- Bridge beam of a dispensing robot. A carriage with the glue heads runs along its front.
- Datum: vertical plane of the rail seats, at the beam's middle.
- Ends: it fits between two plates 480 mm apart, which cover from 27 mm ahead of the seats to 78 mm behind.
- Rails: 430 mm long, 57 mm apart one above the other, M3 screws every 40 mm.
- Carriage: 112 mm high, up to 24 mm ahead. Two arms 8 mm thick leave forward, 52 mm above and below the middle.
- Motor: 56.4 mm square and 56 mm long, 210 mm to the left, flange 13.5 mm behind the seats. It must stay reachable.
- Belt: it runs between the rails to an idler 198 mm to the right, held by two M4 screws 16 mm apart, 222 mm to the right. A key must reach the carriage's belt clamp from below, 29.5 mm to the left, at 9 mm behind and 12 mm ahead of the seats.
- Home sensor: 13.4 x 6 mm, reaches through from behind 152.5 mm to the left and 4 mm above the middle, on two M3 screws 23 mm apart.
- A cable chain is fixed on top near the left end.
- Load: 105 N, at most 228 mm ahead, so 24 N m of twist. 300 a year.

Twist governs here: in plain bending 105 N moves the beam by about a micrometre. An H section, 130 mm high and 103 mm deep, keeps the front channel free for rails, belt and carriage and the rear one open for motor and leads.

Its two 4 mm walls resist the twist by bending in opposite directions. At 190 N each that is 0.017 mm, or about 0.06 mm at the load. A closed box would be stiffer but would bury the motor.

Lips at the front edges leave a 115 mm opening, 1.5 mm clear of the carriage above and below. Solid corners at the rear take screws for the end plates and a back cover.

The beam is extruded in 6063-T6 and sawn. The motor's pocket is milled from behind, then both rail seats in one set-up. Two reamed holes in each end locate it on dowels. The finish is anodised.

The part in FreeCAD (millimetres):

```python
"""X beam, lying on its back: the origin is the brief's datum, x runs left toward the motor, y down and z forward from the rail seats."""

import math
import FreeCAD as App
import Part
from FreeCAD import Vector

RIGHT, BACK, FRONT, UP, DOWN = Vector(1, 0, 0), Vector(0, 1, 0), Vector(0, -1, 0), Vector(0, 0, 1), Vector(0, 0, -1)
SIDES = (-1, 1)
BASE_W = 500
BEAM_H, BEAM_FRONT, BEAM_REAR = 130, 25, -78  # front and rear from the rail seats
SHEET = 1.5  # covers and panels
BEAM_WALL = 4
BEAM_LIP = 7.5
BEAM_BOSS = 12
END_PLATE_T = 10
BEAM_L = BASE_W - 2 * END_PLATE_T
DOWEL_D, DOWEL_L, DOWEL_LEAD = 5, 12, 0.4
DOWEL_HOLE = DOWEL_L / 2 + 0.5
CHAIN_Y = 190
CHAIN_START_X = -189
GAUGE, RAIL_W, RAIL_H, RAIL_PITCH = 57, 15, 10, 40  # miniature profile rail 15
BED_BACK = -20
WEB_TOP = -14
RIB_IN = 20
RIB_OUT = 38
RAIL_SHOULDER = 1.5
END_SCREW_AT = (31, -9)
MOTOR_SIZE = 56.4
MOTOR_PITCH = 47.14
IDLER_BACKSET = 42
IDLER_SLOT_X = -24
IDLER_SLOT_Y = 8
JAW_SCREWS_Z = (-9, 12)
CLAMP_X = 3.5
FLAG_X = (-11, 3)
FLAG_Y = -4
SENSOR_EARS = 23
SENSOR_HOLE = 16

HEAD_X = -26  # where the X carriage stands
X_SEAT_Y = 162
TRAVEL = 300
END = BEAM_L / 2
MOTOR_X = 210
RAIL_L = 430
MOTOR_SEAT = -13.5  # of the motor's flange, sunk so that the belt runs on the shaft
IDLER_X = IDLER_BACKSET - END
SENSOR_X = TRAVEL / 2 + FLAG_X[1] - 0.5
PITCH = {3: 0.5, 4: 0.7, 5: 0.8}
BOSS_AT = (BEAM_H / 2 - BEAM_BOSS / 2 - 0.5, BEAM_REAR + BEAM_BOSS / 2 + 0.5)
CHAIN_HOLES_X = (-25, -15)


def grid(width, depth, x=0, y=0):
    return [(x + a * width / 2, y + b * depth / 2) for a in SIDES for b in SIDES]


def rail_holes():
    count = int((RAIL_L - 12) // RAIL_PITCH) + 1
    return [(k - (count - 1) / 2) * RAIL_PITCH for k in range(count)]


def outline(points, z=0.0):
    """A closed wire from square corners (x, y) or (x, y, radius)."""
    corners = []
    for i, point in enumerate(points):
        corner = Vector(point[0], point[1], z)
        before, after = points[i - 1], points[(i + 1) % len(points)]
        u = (Vector(before[0], before[1], z) - corner).normalize()
        v = (Vector(after[0], after[1], z) - corner).normalize()
        radius = point[2] if len(point) == 3 else 0
        middle = corner + (u + v) * (radius * (1 - math.sqrt(0.5)))
        corners.append((radius, corner + u * radius, middle, corner + v * radius))
    edges = []
    for i, (radius, start, middle, end) in enumerate(corners):
        if radius:
            edges.append(Part.Arc(start, middle, end).toShape())
        edges.append(Part.LineSegment(end, corners[(i + 1) % len(corners)][1]).toShape())
    return Part.Wire(edges)


def rounded(width, depth, radius, x=0.0, y=0.0, z=0.0):
    return outline([(x + a * width / 2, y + b * depth / 2, radius) for a, b in ((-1, -1), (1, -1), (1, 1), (-1, 1))], z)


def mirrored(half):
    """The corners of a right half, followed by those of the left."""
    return half + [(-p[0], *p[1:]) for p in half[::-1]]


def bore(places, way, d, depth, above=0.0):
    """Holes that go down from places, against way."""
    return [Part.makeCylinder(d / 2, depth + above, p + way * above, way * -1) for p in places]


def tapped(mouths, way, size, reach=0.0, wall=0.0):
    """Tapped holes, right through a wall of that thickness, or blind with the tap drill's run-out; reach is the screw's length in the thread."""
    pitch = PITCH[size]
    depth = wall or math.ceil(2 * (reach + 1.5 * pitch)) / 2
    holes = bore(mouths, way, size, depth, 0.5)
    if not wall:
        holes += bore(mouths, way, size - pitch, depth + 2 * pitch)
    return holes


def dowelled(places, way):
    """Reamed H7, with a lead-in."""
    leads = [Part.makeCone(DOWEL_D / 2 + DOWEL_LEAD, DOWEL_D / 2, DOWEL_LEAD, p, way * -1) for p in places]
    return bore(places, way, DOWEL_D, DOWEL_HOLE) + leads


def ribs():
    """The corners of the right-hand rib, from the web outside it to the web inside."""
    return [(RIB_OUT, WEB_TOP, 1), (RIB_OUT, RAIL_SHOULDER), (RIB_IN, RAIL_SHOULDER), (RIB_IN, WEB_TOP, 0.5)]


def beam_section():
    """An H: rails and belt lie in the front channel, motor and leads in the rear one."""
    outer, inner = BEAM_H / 2, BEAM_H / 2 - BEAM_WALL
    return outline(mirrored([
        (inner, BED_BACK, 2), (inner, BEAM_REAR + BEAM_BOSS, 1), (outer - BEAM_BOSS, BEAM_REAR + BEAM_BOSS, 1), (outer - BEAM_BOSS, BEAM_REAR), (outer, BEAM_REAR, 1),
        (outer, BEAM_FRONT, 1), (outer - BEAM_LIP, BEAM_FRONT), (outer - BEAM_LIP, BEAM_FRONT - BEAM_WALL), (inner, BEAM_FRONT - BEAM_WALL, 1), (inner, WEB_TOP, 2), *ribs()]))


def motor_pocket(z, lead_in=0.0):
    """It locates the motor's square flange, and runs out of the end."""
    size, run = MOTOR_SIZE + 0.2 + 2 * lead_in, 12
    return rounded(size + run, size, 4.5 + lead_in, MOTOR_X + run / 2, 0, z)


def drive_seats():
    """Rail seats with a shoulder outside, the motor's pocket, and the holes of idler, sensor and belt clamp."""
    web = WEB_TOP - BED_BACK
    seat_w = GAUGE + RAIL_W
    cuts = [Part.makeBox(BEAM_L + 200, seat_w, RAIL_SHOULDER, Vector(-END - 100, -seat_w / 2, 0))]
    cuts += tapped([Vector(x, s * GAUGE / 2, 0) for s in SIDES for x in rail_holes()], UP, 3, 12 - (RAIL_H - 4.5))
    cuts.append(Part.Face(motor_pocket(BED_BACK)).extrude(Vector(0, 0, MOTOR_SEAT - BED_BACK)))
    cuts.append(Part.makeLoft([motor_pocket(BED_BACK, 0.4), motor_pocket(BED_BACK + 0.4)], True, True))
    # from behind into the beam
    cuts += tapped([Vector(x, y, MOTOR_SEAT) for x, y in grid(MOTOR_PITCH, MOTOR_PITCH, MOTOR_X)], DOWN, 4, 12 - 5)
    cuts.append(Part.makeCylinder(SENSOR_HOLE / 2, web, Vector(SENSOR_X, FLAG_Y, BED_BACK)))
    cuts += tapped([Vector(SENSOR_X, FLAG_Y + s * SENSOR_EARS / 2, BED_BACK) for s in SIDES], DOWN, 3, wall=web)
    cuts += tapped([Vector(IDLER_X + IDLER_SLOT_X, s * IDLER_SLOT_Y, WEB_TOP) for s in SIDES], UP, 4, wall=web)
    cuts += bore([Vector(-HEAD_X + CLAMP_X, RIB_OUT, JAW_SCREWS_Z[0])], BACK, 6.5, RIB_OUT - RIB_IN + 1)  # the key's way to the clamp
    return cuts


section = Part.Face(beam_section())
section.Placement = App.Placement(Vector(-END, 0, 0), App.Rotation(Vector(1, 1, 1), 120))  # x to y, y to z
beam = section.extrude(Vector(BEAM_L, 0, 0))

cuts = drive_seats()
cuts += bore([Vector(-HEAD_X + CLAMP_X, BEAM_H / 2, z) for z in JAW_SCREWS_Z], BACK, 6.5, BEAM_WALL)  # the key's way to the clamp
for side in SIDES:
    cuts += tapped([Vector(side * END, s * v, w) for s in SIDES for v, w in (END_SCREW_AT, BOSS_AT)], RIGHT * side, 5, 16 - 4.5)
    cuts += dowelled([Vector(side * END, s * 35, -16) for s in SIDES], RIGHT * side)
cuts += tapped([Vector(x, s * BOSS_AT[0], BEAM_REAR) for x in (-200, 0, 200) for s in SIDES], DOWN, 3, 8 - SHEET)
cuts += tapped([Vector(-CHAIN_START_X - x, -BEAM_H / 2, X_SEAT_Y - CHAIN_Y) for x in CHAIN_HOLES_X], FRONT, 3, wall=BEAM_WALL)

result = beam.cut(cuts).removeSplitter()
Part.show(result)
```
